This gear takes the drive round the corner in a small floor robot, from an upright spindle to the wheels' axle. Datum: the point where the two axes cross; distances in mm.

Given:
- Pinion on the spindle: acetal, 16 teeth, module 0.6, 20°, shifted by 0.3 module, Ø11 over the tips, its teeth 4.8 to 9.6 above the axle.
- The axle must turn at two thirds of the spindle's speed.
- Axle Ø3, knurled, with a Ø4.8 collar whose face lies 3 from the datum; the gear goes on from the far side and stops there.
- The housing's wall is at 8.4 along the axle; its floor is 8.9 below the axle.
- Torque at the axle: 30 N mm when the tyres slip, 90 if the drive jams.
- Make 200,000 a year.

Two thirds of the speed from 16 teeth needs 24. They stand on the face of a disc beside the pinion, which can then sit a little higher or lower on its axis; a bevel pinion couldn't.

I mould it in PA6, to run against the acetal pinion. The teeth lie between radii 7.1 and 8.2, and each has the rack shape that suits the pinion at that radius. They reach 0.9 mm into the pinion's teeth. Slipping tyres put 30 / 7.65 = 3.9 N on a tooth; even at its very tip that gives about 12 MPa at the weakest section. A jam triples it to some 36 MPa, which damp PA6 should stand only briefly.

The disc is 1.5 mm thick and 16.5 across, 0.65 mm clear of the housing's floor. A hub from 3 to 8.25 mm gives the 2.98 mm press bore its length. One end stops on the collar, and the other keeps 0.15 mm from the wall.

The part in CadQuery (millimetres):

```python
"""Crown gear. Along z from the spindle's axis; each tooth has the rack section that suits the pinion at its radius."""

import math
import cadquery as cq

WALL = 1.8  # the housing's wall
THIN = 1.5  # the disc
JOURNAL_D = 3
JOURNAL_PRESS_D = 2.98
MODULE, PRESSURE_ANGLE, THINNING = 0.6, 20, 0.08
PINION_TEETH = 16
CROWN_TEETH = 24
PINION_SHIFT = 0.3
CROWN_INNER_R, CROWN_OUTER_R, CROWN_TIP_Y, CROWN_ROOT_Y, CROWN_HUB_Y = 7.1, 8.2, 4.6, 6, 3
CROWN_THINNING = 0.14  # a flank; the mesh stays free over the axle's whole end float
CROWN_END_PLAY = 0.15  # between its hub and the foot of the housing's wall, which leans in above the axle
BOX_Y = 10.2
LEAD_IN = 0.3


def involute(angle):
    return math.tan(angle) - angle


def tooth_half_angle(teeth, r, shift=0):
    """Half the angle that a tooth takes up at radius r."""
    pressure, pitch_r = math.radians(PRESSURE_ANGLE), MODULE * teeth / 2
    thick = MODULE * (math.pi / 2 + 2 * shift * math.tan(pressure)) - THINNING
    return thick / (2 * pitch_r) + involute(pressure) - involute(math.acos(min(pitch_r * math.cos(pressure) / r, 1)))


base_r = MODULE * PINION_TEETH / 2 * math.cos(math.radians(PRESSURE_ANGLE))
hub, hub_end = JOURNAL_D / 2 + 1.4, BOX_Y - WALL - CROWN_END_PLAY
bore = JOURNAL_PRESS_D / 2
sections = []
for r in CROWN_INNER_R, (2 * CROWN_INNER_R + CROWN_OUTER_R) / 3, CROWN_OUTER_R:
    rolling = r * PINION_TEETH / CROWN_TEETH
    half = lambda z: rolling * (math.pi / PINION_TEETH - tooth_half_angle(PINION_TEETH, rolling, PINION_SHIFT)) - CROWN_THINNING + (z - rolling) * math.tan(math.acos(base_r / rolling))
    corners = [(CROWN_TIP_Y, -1), (CROWN_TIP_Y, 1), (CROWN_ROOT_Y, 1), (CROWN_ROOT_Y, -1)]
    sections.append(cq.Wire.makePolygon([cq.Vector(r, side * half(z), z) for z, side in corners], close=True))

tooth = cq.Solid.makeLoft(sections, True)
teeth = cq.Workplane("XY").polarArray(0, 180 / CROWN_TEETH, 360, CROWN_TEETH).eachpoint(tooth)

# the hub and disc, with the pin hole and its lead-in
crown = (
    cq.Workplane("XZ")
    .polyline([
        (bore + LEAD_IN, CROWN_HUB_Y),
        (hub - 0.05, CROWN_HUB_Y),
        (hub, CROWN_ROOT_Y),
        (CROWN_OUTER_R + 0.05, CROWN_ROOT_Y),
        (CROWN_OUTER_R + 0.05, CROWN_ROOT_Y + THIN),
        (hub, CROWN_ROOT_Y + THIN),
        (hub - 0.05, hub_end),
        (bore, hub_end),
        (bore, CROWN_HUB_Y + LEAD_IN),
    ])
    .close()
    .revolve(360, (0, 0, 0), (0, 1, 0))
    .union(teeth)
)

result = crown
```
